- Cap for the oil filler of a vacuum pump. The pump breathes out through it, so it has to let air go, catch oil mist and keep dirt out.
- It screws on a metal neck: M20x1.5 male thread from 2.5 to 10 mm above a flat hexagon 27 across flats. An O-ring 17.5 x 2 lies on that flat, round a 17.8 mm plain part; the neck's tip is 11 mm up, with a 10 mm bore.
- The flat lies 12 mm below the top of a well, 52 mm square at its mouth and about 44 at its floor.
- A round foam filter, 19 mm across and 8 thick, has to be held inside.
- Up to 170 L/min of air for short spells. Undone by hand, no tool.
- 2,000 a year.

The cap is moulded in 30% glass-filled nylon, which stands warm oil. The M20x1.5 thread is tapped afterwards, to save an unscrewing core in the tool.

It is 27.5 mm high, so 15.5 mm stands above the well for the fingers. The body is 35 mm across with eight ribs for grip, 38 over the ribs, which still clears the well.

A solid cap would sink and warp, so there are two walls: a 2.2 mm outer skin and an inner sleeve, 24 mm across, for the thread, with a gap between.

The sleeve's mouth opens to 21.1 mm with a small lead-in. It squeezes the O-ring to 1.65 mm while the rim seats on the hexagon.

Above the neck, the sleeve holds the foam by a light press against the top. Six 3.2 mm holes over the foam let the air out. Their 48 mm² pass 170 L/min at about 59 m/s, some 21 mbar of velocity head.

CAD program (CadQuery, mm):

```python
"""Filler cap."""

import cadquery as cq

CAP_R = 17.5
CAP_H = 27.5
THREAD_D, PITCH = 20, 1.5


def turned(outline, bore=0):
    """A body of revolution about z."""
    points = [(bore / 2, outline[0][1]), *outline, (bore / 2, outline[-1][1])]
    return cq.Workplane("XZ").polyline(points).close().revolve(360, (0, 0, 0), (0, 1, 0))


def cap_moulding():
    cap = turned([(CAP_R, 0), (CAP_R - 0.5, CAP_H)]).faces(">Z").edges().fillet(2.5)
    grips = (
        cq.Workplane("XY")
        .polarArray(CAP_R - 0.5, 0, 360, 8)
        .eachpoint(cq.Solid.makeCone(2, 1.7, CAP_H - 3.5), combine=True)
    )
    cap = (
        cap.union(grips)
        .cut(turned([(CAP_R - 2.2, 0), (CAP_R - 2.5, CAP_H - 3)]))
        .union(turned([(12, 0), (12.3, CAP_H - 2.5)]))
        .cut(turned([(9.25, 0), (9, CAP_H - 3)]))
        .cut(turned([(10.9, 0), (10.55, 0.6), (10.55, 2.6)]))  # it squeezes an O-ring 17.5 x 2 on the spigot
        .cut(turned([(12.5, CAP_H - 0.7), (12.5, CAP_H)], 22))
    )
    holes = (
        cq.Workplane("XY", origin=(0, 0, CAP_H))
        .polarArray(5.5, 0, 360, 6)
        .circle(1.6)
        .extrude(-3)
    )
    return cap.cut(holes)


# the tapped hole
core_r = (THREAD_D - PITCH) / 2
thread = turned([(THREAD_D / 2, 0), (THREAD_D / 2, 12.5), (core_r, 12.5), (core_r, 15)])

result = cap_moulding().cut(thread)
```
